- Connects a drive shaft to a plastic wheel on a hospital robot.
- Datum: the end face of the shaft's 11.5 mm collar, z = 0, outward positive.
- Shaft: 8 mm, ending at z = 16.5, with an M4 thread in its end for a screw that pulls everything against the collar. The screw goes through a hub cap, whose 14 mm boss bears on the hub's outer end at z = 17. A 2 x 2 x 10 key lies between z = 1 and 11.
- Wheel: its 4 mm web must seat at z = 13. It has a 16 mm centre hole and four 4.5 mm holes on a 32 mm circle. It is printed, and the centre hole comes out about 0.2 mm small.
- A fixed bearing housing, 42 mm wide, ends at z = −1.
- Loads: 2 N m peak, reversing; up to 70 N radially, in the plane z = 11.
- The wheel must run true and come off without disturbing the shaft.
- Quantity: 80 a year.

Running true matters most, so I turn the hub from 6061 aluminium and cut the bore, wheel face and pilot in one chucking. The keyway is broached right through afterwards.

A 20 mm boss, 7 long, sets the flange 8 mm clear of the fixed housing and gives room for an M4 set screw. That screw presses on the key and takes out the rattle when the drive reverses. At 2 N m the key carries 500 N; on the 0.8 x 4.8 mm of keyway wall that the set screw's hole leaves, that is about 130 MPa, which this alloy takes.

The flange is 44 mm across and 6 thick, so an M4 x 10 screw through the 4 mm web uses its full thread. The 15.7 mm pilot centres the wheel within about 0.05 mm, as the wheel's hole prints at about 15.8. It ends at z = 17, half a millimetre beyond the shaft, so the end screw, through the hub cap, clamps the hub and not the shaft. An M4 head alone is too small to span the 8 mm bore.

CAD program (OpenSCAD, mm):

```openscad
// Wheel hub.

$fn = 96;
eps = 0.01;

SHAFT_D = 8;
KEY_W = 2;
KEY_ROOF = SHAFT_D / 2 + 1;
HUB_BOSS_D = 20;
HUB_BOSS_L = 7;
HUB_D = 44;
HUB_T = 6;
PILOT_D = 16;
WEB_T = 4;
HUB_PCD = 32;
HUB_L = HUB_BOSS_L + HUB_T + WEB_T;
LEAD_IN = 0.5;
TAP_D = 4;

face = HUB_BOSS_L + HUB_T;
pilot = PILOT_D - 0.3;

// A body of revolution about z through (diameter, z).
module turned(profile) {
    rotate_extrude()
        polygon([for (p = profile) [p[0] / 2, p[1]]]);
}

// A chamfer at the mouth of a hole that goes up from z = 0.
module lead_in(d) {
    translate([0, 0, -eps])
        cylinder(r1 = d / 2 + LEAD_IN + eps, r2 = d / 2, h = LEAD_IN + eps);
}

module shaft_bore() {
    translate([0, 0, -eps])
        cylinder(d = SHAFT_D, h = HUB_L + 2 * eps);
    lead_in(SHAFT_D);
    translate([-KEY_ROOF, -KEY_W / 2, -eps])
        cube([KEY_ROOF, KEY_W, HUB_L + 2 * eps]);
}

// Threads at their major diameter.
module hub_taps() {
    for (a = [45 : 90 : 315])
        rotate([0, 0, a])
            translate([HUB_PCD / 2, 0, HUB_BOSS_L - eps])
                cylinder(d = TAP_D, h = HUB_T + 2 * eps);
}

module hub_set_tap() {
    translate([-HUB_BOSS_D / 2 - eps, 0, HUB_BOSS_L / 2])
        rotate([0, 90, 0])
            cylinder(d = TAP_D, h = HUB_BOSS_D / 2 - 3 + eps);
}

module hub() {
    difference() {
        turned([
            [0, 0],
            [HUB_BOSS_D - 2 * LEAD_IN, 0],
            [HUB_BOSS_D, LEAD_IN],
            [HUB_BOSS_D, HUB_BOSS_L],
            [HUB_D, HUB_BOSS_L],
            [HUB_D, face],
            [pilot, face],
            [pilot, HUB_L - LEAD_IN],
            [pilot - 2 * LEAD_IN, HUB_L],
            [0, HUB_L]
        ]);
        shaft_bore();
        hub_taps();
        hub_set_tap();
    }
}

hub();
```
